Battery drawer for a hand-held laboratory pipette: 3,000 a year, modest tooling. A thumb pulls it out 54.5 mm, and it must stay captive. It is wiped with 70 % ethanol.

Sizes in mm from the head's lower front corners, at mid-width:
- Two AAA cells, 10.3 × 44.3, opposite ways, right one's plus rearward; axes 9.5 either side, 7.75 up; front ends 4.3 back on the right, 2.0 on the left. A reversed cell must not connect.
- Three barbed contact clips, 4 wide, gap 2, tops 11.5 up: two 49.8 back, 1.5 and 9.5 right; one 0.8 back, 1.5 left. From each clip 1.5 off the middle, a sprung wing reaches across to a minus pole and takes 2.3 of length there. The front clip is the bridge: a straight arm joins it to the left cell's plus.
- Openings to close: front, 43 × 14, leaning 8° forward, under a bezel that bulges 3.5 at mid-width, which the drawer's front must match; underside, 39 wide, ending in an arc of radius 27.3, 21.5 back.
- Head walls 39 apart, with dimples 0.85 deep, 29.4 back.
- Rails 30 apart, 7.75 to 8.85 up, with stops 2 back.
- Behind the cells, a fuse, 2.4 × 7, and two 0.8 leads.

Snap arms and thin walls in one piece, 3,000 times a year, suit injection moulding. PC-ABS is tough enough for the arms; ethanol is to be tested.

- **Catches.** Each 2 mm arm springs over about 14.5 mm and bends 0.7 mm to pass the head's wall: 1.5 × 2 × 0.7 / 14.5² = 1.0 % strain. A 50° face lets a plain pull release it.
- **Rails.** The tray's sides end 7.5 mm up, under the rails. Tabs on two tails take each rail between them, so the open drawer can't tip out. They are staggered, so the mould needs no slide.
- **Cells.** The floor is slotted so that cells can be pushed out from below. Beside each plus contact a rib stands 0.6 mm proud; only a cell's button reaches past it.
- **Clips and leads.** The clips' walls thicken downward from 2.0 mm and wedge them. The leads weave between three posts, which take a tug.

The model, in CadQuery:

```python
"""Battery drawer."""

import math
import cadquery as cq

WALL = 2
SHUT_OFF = 3.5  # the lean of edges along which a mould's halves shut on each other
COVE = 0.7  # inside corners of the thin mouldings, half their wall
HEAD_HALF = 21.5
HEAD_THICK, HEAD_WEDGE, HEAD_BULGE, HEAD_END = 21, 8, 3.5, -1.5
LIP_ARC, LIP_AT, TRAY_LOW, TRAY_HIGH, TRAY_HALF = 27.3, 5.8, 2.5, 7.5, 16.3
CELL, CELL_LONG, CELL_Y, CELL_Z, CELL_FRONT = 10.3, 44.3, 9.5, 7.75, -4.3  # IEC HR03 (AAA)
STRIP = 0.2
CLIP_BEND = 0.8
CLIP_GAP = 2
CLIP_GRIP = 0.18
CLIP_WIDE = 4
CLIP_TOP = 11.5
WING_LONG = 10.2
WING_ANGLE = 13
WING_Y = 1.5
WING_GIVE = 0.6
CATCH_AT = -29
CATCH_ARM = HEAD_HALF - WALL - 0.2
CATCH_THICK = 2
CATCH = 0.9
FLOOR, SHELF_END, TAIL_END, TAIL_HALF, DRAWER_TRAVEL = 1.3, -58, -68, 14.7, 54.5
RAIL_HIGH = TRAY_HIGH + 1.35
RAIL_STOP = -2
TAB = 3
TAB_HALF = 17.3
TAIL_THICK, TAIL_HIGH, TAB_AT, TAB_LOW = 1.2, TRAY_HIGH + 3, RAIL_STOP - DRAWER_TRAVEL, RAIL_HIGH + 0.25
LEAD_POSTS = [(-56.3, 3 * k) for k in range(3)]  # the two leads are woven between them
CELL_BACK = CELL_FRONT - CELL_LONG
WING_RISE = WING_LONG * math.sin(math.radians(WING_ANGLE))
BACK_WALL, FRONT_WALL = CELL_BACK - STRIP - CLIP_GAP / 2, CELL_FRONT + WING_RISE + STRIP + CLIP_GAP / 2
PANEL = cq.Location((0, 0, 0), (0, 1, 0), HEAD_WEDGE) * cq.Location((0, 0, HEAD_THICK))  # the head's top, in the drawer's axes


def slope(degrees):
    return math.tan(math.radians(degrees))


def level(z):
    return cq.Workplane("XY", origin=(0, 0, z))


def span(plane, x0, x1, y0, y1):
    return plane.moveTo((x0 + x1) / 2, (y0 + y1) / 2).rect(x1 - x0, y1 - y0)


def flare(z, x0, x1, y0, y1, height, degrees):
    """A block that widens along its height, up or down."""
    grow = abs(height) * slope(degrees)
    foot = span(level(z), x0, x1, y0, y1)
    return span(foot.workplane(offset=height), x0 - grow, x1 + grow, y0 - grow, y1 + grow).loft()


def nearest(body, *points):
    edges = body.edges().vals()
    return body.newObject([min(edges, key=lambda e: (e.Center() - cq.Vector(*p)).Length) for p in points])


def drawer_front(inset=0.0):
    """All that lies behind the head's bulging front, in the drawer's axes."""
    return (
        cq.Workplane(cq.Plane(PANEL * cq.Location((0, 0, -40))))
        .moveTo(-inset, -HEAD_HALF)
        .threePointArc((HEAD_BULGE - inset, 0), (-inset, HEAD_HALF))
        .lineTo(-70, HEAD_HALF)
        .lineTo(-70, -HEAD_HALF)
        .close()
        .extrude(40)
    )


def clip_wall(x, y, wide):
    """A wall with a round top, for a contact to straddle."""
    return (
        level(TRAY_LOW)
        .moveTo(x, y)
        .rect(CLIP_GAP + 2 * CLIP_GRIP, wide)
        .extrude(CLIP_TOP - TRAY_LOW, taper=1.1)
        .faces(">Z")
        .edges("|Y")
        .fillet(CLIP_BEND + 0.1)
    )


def under_tab():
    """The room under a tail's upper tab, which widens downward for the mould."""
    return flare(TAB_LOW, TAB_AT - TAB, TAB_AT, TAIL_HALF - 0.3, TAB_HALF + 1, -TAB_LOW, SHUT_OFF)


def tail_tabs():
    """Two tabs on a tail take the rail between them, and keep the drawer in the head."""
    # a land under the upper tab, drafted the other way
    land = (
        cq.Workplane("YZ", origin=(TAB_AT + 1, 0, 0))
        .polyline([(TAIL_HALF - 0.5, TRAY_LOW), (TAIL_HALF + 0.02, TRAY_LOW), (TAIL_HALF + 0.09, TAB_LOW), (TAIL_HALF - 0.5, TAB_LOW)])
        .close()
        .extrude(-TAB - 2)
        .intersect(under_tab())
    )
    # on the rail, and against its stop
    upper = span(level(TAB_LOW), TAB_AT - TAB, TAB_AT, TAIL_HALF - 0.5, TAB_HALF).extrude(TAIL_HIGH - TAB_LOW)
    # under the rail
    lower = span(level(TRAY_LOW), TAIL_END, TAIL_END + 1.5, TAIL_HALF - TAIL_THICK, TAB_HALF).extrude(TRAY_HIGH - TRAY_LOW, taper=0.6)
    return land.union(upper).union(lower)


def drawer_tails():
    """The tray's back wall and two tails, round a shelf for fuse and leads."""
    inner, floor = TAIL_HALF - TAIL_THICK, TRAY_LOW + FLOOR
    tails = span(level(TRAY_LOW), TAIL_END, BACK_WALL + CLIP_GAP / 2, inner, TAIL_HALF)
    tails = span(tails, TAIL_END, BACK_WALL + CLIP_GAP / 2, -TAIL_HALF, -inner).extrude(TAIL_HIGH - TRAY_LOW, taper=0.6)
    shelf = span(level(TRAY_LOW), SHELF_END, BACK_WALL, 0.5 - TAIL_HALF, TAIL_HALF - 0.5).extrude(FLOOR)
    tails = tails.union(shelf).union(clip_wall(BACK_WALL, 0, 2 * TAIL_HALF - 1))
    return nearest(
        tails, (BACK_WALL - 1, 0, floor), *[((SHELF_END + BACK_WALL) / 2, side * inner, floor) for side in (-1, 1)]
    ).fillet(COVE)


def tray_pocket():
    return (
        flare(TRAY_LOW + FLOOR, CELL_BACK - 0.1, 8, 1.25 - TRAY_HALF, TRAY_HALF - 1.25, TRAY_HIGH - TRAY_LOW, 1.1)
        .intersect(drawer_front(1.8))
        .edges("not >Z")
        .fillet(COVE)
    )


def bead_outline(plane, half):
    """A round-ended slot along the arc through (0.6, -14), (2.1, 0) and (0.6, 14)."""
    radius = (14**2 + 1.5**2) / (2 * 1.5)
    middle = 2.1 - radius
    c, s = (0.6 - middle) / radius, 14 / radius
    outer, inner = radius + half, radius - half
    tip = (0.6 - half * s, 14 + half * c)
    return (
        plane.moveTo(middle + outer * c, -outer * s)
        .threePointArc((2.1 + half, 0), (middle + outer * c, outer * s))
        .threePointArc(tip, (middle + inner * c, inner * s))
        .threePointArc((2.1 - half, 0), (middle + inner * c, -inner * s))
        .threePointArc((tip[0], -tip[1]), (middle + outer * c, -outer * s))
        .close()
    )


back, arm = BACK_WALL - CLIP_GAP / 2, CATCH_ARM
bays = ((-CELL_Y, CELL_BACK + COVE, CELL_FRONT + WING_GIVE), (CELL_Y, CELL_BACK + WING_RISE - WING_GIVE, CELL_FRONT + WING_RISE))

# front
behind = span(cq.Workplane(cq.Plane(PANEL * cq.Location((0, 0, -40)))), HEAD_END - 40, HEAD_END, -30, 30).extrude(40)
drawer = flare(0.15, -8, 8, 0.15 - HEAD_HALF, HEAD_HALF - 0.15, 13, 0.6).cut(drawer_front(1.8)).cut(behind)

# lip in the head's underside
lip = (
    level(0.15)
    .moveTo(LIP_AT, 0)
    .circle(LIP_ARC - 0.25)
    .extrude(TRAY_LOW)
    .intersect(span(level(0.15), -30, 8, -arm, arm).extrude(TRAY_LOW))
)

# a bead along its front edge, for the thumb
bead = bead_outline(level(0.15), 1.1).workplane(offset=-0.7)
bead = bead_outline(bead, 1.1 - 0.7 * slope(30)).loft()

# tray, and sprung arms with a catch each, which holds by a face of 50°
tray = span(level(TRAY_LOW), back, 8, -TRAY_HALF, TRAY_HALF)
for side in (1, -1):
    outline = [(8, arm), (CATCH_AT + 1.2, arm), (CATCH_AT + 1.2 - CATCH / slope(50), arm + CATCH), (CATCH_AT - 0.2, arm + CATCH), (CATCH_AT - 2.6, arm - 0.5),
               (CATCH_AT - 2.6, arm - CATCH_THICK), (8, arm - CATCH_THICK)]
    tray = tray.polyline([(x, side * y) for x, y in outline]).close()
tray = tray.extrude(TRAY_HIGH - TRAY_LOW, taper=0.6)

drawer = drawer.union(lip).union(bead).union(tray).intersect(drawer_front())
drawer = nearest(
    drawer, *[(-7.7, side * y, TRAY_LOW + 0.15) for side in (-1, 1) for y in (TRAY_HALF, arm - CATCH_THICK)]
).fillet(COVE / 2)
drawer = drawer.cut(tray_pocket()).union(drawer_tails())

ribs = cq.Sketch()
for x0, x1, y0, y1 in (
    # beside each plus contact, a rib that holds a reversed cell off it
    (back + 1, CELL_BACK + 0.6, -CELL_Y - 3.8, -CELL_Y - 2.4),
    (CELL_FRONT + WING_RISE - 0.6, 8, CELL_Y + 2.4, CELL_Y + 3.8),
    (FRONT_WALL - CLIP_GAP / 2, FRONT_WALL + 0.3, WING_Y + CLIP_WIDE / 2, CELL_Y + 3),  # behind the bridge's arm
):
    ribs = ribs.push([((x0 + x1) / 2, (y0 + y1) / 2)]).rect(x1 - x0, y1 - y0).reset()
for x, y, way in ((BACK_WALL, -CELL_Y, -1), (BACK_WALL, -WING_Y, -1), (FRONT_WALL, WING_Y, 1)):  # cheeks for the contacts' barbs
    ribs = ribs.push([(x + way, y + side * (CLIP_WIDE / 2 + 0.65)) for side in (-1, 1)]).rect(1.6, 1.2).reset()
ribs = level(TRAY_LOW).placeSketch(ribs.clean()).extrude(CLIP_TOP - 1.2 - TRAY_LOW, taper=0.6)
drawer = drawer.union(ribs).intersect(drawer_front())

for y, start, end in bays:  # cradle, open below to push the cell out
    plane = cq.Workplane("YZ", origin=(start, 0, 0))
    cradle = plane.moveTo(y, CELL_Z).circle(CELL / 2 + 0.05).extrude(end - start)
    slot = span(cq.Workplane("YZ", origin=(start, 0, 0)), y - 2.9, y + 2.9, TRAY_LOW, CELL_Z).extrude(end - start)
    room = span(cq.Workplane("YZ", origin=(start, 0, 0)), y - 5, y + 5, 0, TRAY_LOW + FLOOR).extrude(end - start)
    drawer = drawer.cut(cradle.union(slot).intersect(room))

for x, y in LEAD_POSTS:
    drawer = drawer.union(cq.Workplane(obj=cq.Solid.makeCone(1.05, 0.95, 6, cq.Vector(x, y, TRAY_LOW))))

tabs = tail_tabs()
drawer = drawer.union(clip_wall(FRONT_WALL, WING_Y, CLIP_WIDE + 2.5)).union(tabs).union(tabs.mirror("XZ"))

result = drawer
```
